Our warrior robot, about 400 mm tall, carries a sword in one fist. Children pull it out, swap it to the other hand and lose it, so it should be simple and stand up to play.

Either fist has a round socket, 5.04 mm across and at least 20 mm deep, with a small rib that pinches the peg by 0.15 mm. The arm is held up only by friction, so the sword may weigh 15 g at most. It should look big in the hand, with raised detail on both faces, and must have no sharp edge or point under EN 71.

The volume is 50,000 a year.

I make the sword as one solid piece of polyester elastomer, about 55 Shore D, since two shells would add a joint to something so thin. It parts at its middle plane, so both faces carry the same relief and the injection mould needs no slides.

The peg is 5 mm across and 20 mm long, with a chamfered end that finds the socket. Above it the sword stands 165 mm. The blade is 16 mm wide and 3 mm thick, thinned to 1.2 mm at its edges; the tip is still 2.6 mm wide. That looks like a blade without being one, though the edges must pass the standard's test. The guard is 26 mm wide and 3.4 mm thick.

With about 8.5 cm³ of plastic at 1.2 g/cm³ it weighs 8.5 × 1.2 = 10 g, under the 15 g.

The peg is the weak spot. A sideways push of 3 N at the tip gives 3 × 165 / 12.3 = 40 MPa at its root. That is about where ABS yields, and a child's finger easily pushes harder, so an ABS sword would break there. The sockets fix the peg at 5 mm, so the material has to give: the elastomer bends there instead of breaking. Even if the peg is folded to a right angle within 5 mm of its length, its outside stretches by 2.5 × 1.57 / 5 = 79%, and this material stretches by over 300% before it tears. Held out level, the sword sags by only some 5 mm at its tip.

The elastomer shrinks by about 1.5% in the mould, where ABS shrinks by about 0.5%. The mould is cut for that, so that the peg comes out at 5 mm and the socket's rib still pinches it.

The part in CadQuery (millimetres):

```python
"""Sword, moulded in polyester elastomer of about 55 Shore D. Sizes are the finished part's; the mould adds the shrinkage."""

import math
import cadquery as cq

DRAFT = 1.5
LINE = 0.8
PEG_D = 5
PEG_LENGTH = 20
BLADE = [(0, 50), (8, 50), (7.5, 138), (1.3, 165), (0, 165)]
GUARD = [(0, 7), (7, 7), (12, 13), (11.5, 27), (13, 31), (12.5, 58), (8, 55), (0, 55)]


def both_sides(half):
    """A symmetric outline from its right half, which starts and ends on the middle line."""
    return half[1:-1] + [(-x, y) for x, y in half[-2:0:-1]]


def aside(come, go, distance):
    """The step to the left, at a corner between two directions, that moves both lines by a distance."""
    return cq.Vector(0, 0, 1).cross(come + go) * (distance / (1 + come.dot(go)))


def ring(outline, inset):
    """The corners of an anticlockwise outline, moved inward."""
    points = [cq.Vector(x, y, 0) for x, y in outline]
    ways = [(b - a).normalized() for a, b in zip(points, points[1:] + points[:1])]
    moved = [p + aside(come, go, inset) for p, come, go in zip(points, ways[-1:] + ways[:-1], ways)]
    return [(p.x, p.y) for p in moved]


def pad(outline, height):
    """An outline extruded with draft."""
    lower = [(x, y, 0) for x, y in outline]
    upper = [(x, y, height) for x, y in ring(outline, height * math.tan(math.radians(DRAFT)))]
    polygons = [lower, upper]
    for k in range(len(lower)):
        polygons.append([lower[k - 1], lower[k], upper[k], upper[k - 1]])
    faces = [cq.Face.makeFromWires(cq.Wire.makePolygon(points, close=True)) for points in polygons]
    return cq.Workplane(obj=cq.Solid.makeSolid(cq.Shell.makeShell(faces)))


def above(a, b, c):
    """The space above a plane through three points, to cut a facet."""
    a, b, c = cq.Vector(*a), cq.Vector(*b), cq.Vector(*c)
    normal = (b - a).cross(c - a).normalized()
    if normal.z < 0:
        normal = normal * -1
    return cq.Workplane(cq.Plane(a, b - a, normal)).rect(400, 400).extrude(50)


def stroke(points, base, top, width=LINE):
    """A straight wall along a line of points."""
    points = [cq.Vector(x, y, 0) for x, y in points]
    ways = [(b - a).normalized() for a, b in zip(points, points[1:])]
    steps = [aside(come, go, width / 2) for come, go in zip(ways[:1] + ways, ways + ways[-1:])]
    edge = [p + s for p, s in zip(points, steps)] + [p - s for p, s in zip(points, steps)][::-1]
    return cq.Workplane("XY", origin=(0, 0, base)).polyline([(p.x, p.y) for p in edge]).close().extrude(top - base)


def weapon_peg():
    """The toy trade's 5 mm peg, downward from v = 0."""
    return (
        cq.Workplane("XY")
        .polyline([(0, -PEG_LENGTH), (PEG_D / 2 - 0.5, -PEG_LENGTH), (PEG_D / 2, 0.8 - PEG_LENGTH), (PEG_D / 2, 1), (0, 1)])
        .close()
        .revolve(360, (0, 0, 0), (0, 1, 0))
    )


def make_sword():
    boss = both_sides([(0, 10), (4, 10), (7, 14), (7, 29), (4, 33), (0, 33)])

    blade = pad(both_sides(BLADE), 1.5)
    for s in (-1, 1):
        blade = blade.cut(above((s * 8, 50, 0.6), (s * 7.5, 138, 0.6), (s * 4, 50, 1.5)))

    body = (
        blade
        .union(pad(both_sides(GUARD), 1.7))
        .union(pad(boss, 2.2))
        .union(pad([(-3.5, 0), (3.5, 0), (3.5, 8), (-3.5, 8)], 2.2))
    )

    # Grooves in the boss, the guard and the blade
    boss_frame = (
        cq.Workplane("XY", origin=(0, 0, 1.8))
        .polyline(ring(boss, 1.2)).close()
        .polyline(ring(boss, 1.2 + LINE)).close()
        .extrude(1.2)
    )
    boss_circle = (
        cq.Workplane("XY", origin=(0, 21.5, 1.8))
        .circle(2.2 + LINE / 2)
        .circle(2.2 - LINE / 2)
        .extrude(1.2)
    )
    guard_slots = (
        cq.Workplane("XY", origin=(0, 0, 1.3))
        .pushPoints([(-9.5, 43.5), (9.5, 43.5)])
        .rect(2.6, 19)
        .extrude(1.7)
    )
    body = (
        body
        .cut(boss_frame)
        .cut(boss_circle)
        .cut(guard_slots)
        .cut(stroke([(-3, 35), (-3, 122), (0, 129), (3, 122), (3, 35)], base=1.15, top=3))
        .cut(stroke([(0, 130), (0, 158)], base=1.15, top=3))
    )

    return body.mirror("XY", union=True).union(weapon_peg())


result = make_sword()
```
